Each jaw of a small air gripper is a lever worked by two pistons. Origin: pivot axis at mid thickness; u forward, v outward.

- It turns on a 2.5 mm hardened shaft in a slot 6.5 mm wide, from 15° out to 5° in.
- A 4 mm roller, 2.1 mm long, moves along the gripper's centre line, 5 mm inward of the pivot, to 0.9 mm either side of it, with up to 36 N. A 2 mm tongue lies at mid thickness; the opposite jaw's arm works beyond it.
- A second roller, 4 mm across and 4 mm long, sits on a 2 x 6.3 mm pin at u -1.2, v 4.4, with up to 79 N.
- Fingers need an end 6.4 x 4 mm, outer face at v 1, tip at u 17.2, M2.5 holes at u 8.5 and 14.2.
- Pivot load 100 N, greased.
- 6,000 a year.

Pivot, roller seats and finger face must agree closely, so the lever is milled and reamed from 420 stainless bar, bought at 32 HRC. Hardening afterwards would risk moving them.

The inner arm is an open fork only 2 mm thick, on one side of the 6.4 mm lever. It passes the tongue with 0.2 mm to spare, and the same lever turned over serves the opposite jaw. The fork leans 5° so that it stands square at mid swing. Its slot is 4.03 mm wide, and each prong is 1.28 mm wide at its straight flank. It bends most where it is 1.55 mm wide, 1.4 mm from the roller's force: 36 x 1.4 / 0.8 = 63 MPa. Bevelled tips turn the tongue square as the lever goes in.

The second roller sits in a 4.2 mm pocket between two ears of 1.1 mm. The pivot bore has 0.03 mm of play. At 100 N its pressure is 100 / (2.5 x 5.8) = 7 MPa.

The model, in build123d:

```python
"""Lever."""

from build123d import *

M2_5 = 2.5
RUN = 0.03  # play of levers and rollers; on a stock pin or shaft it is given in the hole
LEAD = 0.3  # lead-in chamfer
BREAK = 0.2  # chamfer on edges, small pins and holes
PIVOT_D = 2.5
JAW_OPEN, JAW_SHUT = 15, -5
LEVER_L, LEVER_T = 17.2, 6.4
LEVER_IN, LEVER_OUT = -3, 1  # v of the blade's faces
SCREW_U = [8.5, 14.2]  # M2.5 at 5.7 pitch
HUB_R, BLADE_ROOT = 2.5, 3.6
HEEL_U, HEEL_R, HEEL_FILLET, EAR_R = 2.4, 0.8, 1.6, 1.8
ROLLER_U, ROLLER_V = -1.2, 4.4  # axis of the side roller
ROLLER_D = 4
POCKET_W, POCKET_U, POCKET_V, POCKET_R = 4.2, 1.6, 2.2, 1  # between the ears
PIN_D = 2  # all rollers run on this size
FORK_T = 2  # thin, so that the two forks pass above and below the rod's tongue
FORK_W, FORK_ROOT, FORK_L, FORK_R = 6.6, 3.4, 5.9, 0.5
FLANK_FROM = 4.7  # the slot's straight flanks begin here, short of where the roller bears
FORK_BEVEL = 0.5  # on the prongs' tips: turns the tongue square as the lever goes in
FORK_LEAN = (JAW_OPEN + JAW_SHUT) / 2  # the forks stand square to the rod at mid stroke
FORK_SLOT = ROLLER_D + RUN


def lever_plan():
    """Blade, hub and heel, which have the lever's full thickness."""
    top, back = ROLLER_V + EAR_R, ROLLER_U - EAR_R
    with BuildSketch(mode=Mode.PRIVATE) as plan:
        Polygon((-HUB_R, -HUB_R), (BLADE_ROOT - 1, -HUB_R), (BLADE_ROOT, LEVER_IN), (LEVER_L, LEVER_IN), (LEVER_L, LEVER_OUT), (HEEL_U, LEVER_OUT), (HEEL_U, top),
                (back, top), (back, ROLLER_V - BREAK), (-HUB_R, 1), align=None)
        for corner, radius in [((-HUB_R, -HUB_R), HUB_R), ((back, top), EAR_R), ((HEEL_U, top), HEEL_R), ((HEEL_U, LEVER_OUT), HEEL_FILLET),
                               ((LEVER_L, LEVER_IN), LEAD), ((LEVER_L, LEVER_OUT), LEAD)]:
            fillet(plan.vertices().sort_by_distance((*corner, 0))[0], radius)
    return plan.sketch


def fork_plan():
    """The inner arm, whose open slot takes a centre roller."""
    with BuildSketch(mode=Mode.PRIVATE) as plan:
        prong = [(HUB_R - BREAK, 0), (FORK_W / 2, -FORK_ROOT), (FORK_W / 2, -FORK_L)]
        Polygon(*[(-u, v) for u, v in prong], *prong[::-1], align=None)
        with Locations((0, -FLANK_FROM - FORK_SLOT / 2)):
            SlotCenterToCenter(FORK_SLOT, FORK_SLOT, rotation=90, mode=Mode.SUBTRACT)
        fillet(plan.vertices().group_by(Axis.Y)[0], FORK_R)
    return plan.sketch.rotate(Axis.Z, -FORK_LEAN)


with BuildPart() as lever:
    extrude(lever_plan(), LEVER_T / 2, both=True)
    extrude(Plane.XY.offset(-LEVER_T / 2) * fork_plan(), FORK_T)
    faces = lever.faces().sort_by(Axis.Z)
    chamfer(faces[0].edges() + faces[-1].edges(), BREAK)  # lead-in to the body's slot
    with BuildSketch(Plane.YZ.rotated((0, 0, -FORK_LEAN))):
        with Locations((-FORK_L, FORK_T - LEVER_T / 2)):
            RegularPolygon(FORK_BEVEL, 4)
    extrude(amount=FORK_W, both=True, mode=Mode.SUBTRACT)
    with BuildSketch(Plane.XZ.offset(-POCKET_V)):  # the side roller's pocket
        with Locations((POCKET_U, 0)):
            RectangleRounded(2 * ROLLER_D, POCKET_W, POCKET_R, align=(Align.MAX, Align.CENTER))
    extrude(amount=-2 * ROLLER_D, mode=Mode.SUBTRACT)
    with Locations(Plane.XY.offset(LEVER_T / 2), -Plane.XY.offset(-LEVER_T / 2)):
        CounterSinkHole((PIVOT_D + RUN) / 2, PIVOT_D / 2 + LEAD, counter_sink_angle=90)
    with Locations((ROLLER_U, ROLLER_V, LEVER_T / 2)):
        CounterSinkHole(PIN_D / 2, PIN_D / 2 + BREAK, counter_sink_angle=90)
    with Locations(*[Plane((u, LEVER_OUT, 0), z_dir=(0, 1, 0)) for u in SCREW_U]):
        CounterSinkHole(M2_5 / 2, M2_5 / 2 + BREAK, counter_sink_angle=90)

result = lever.part
```
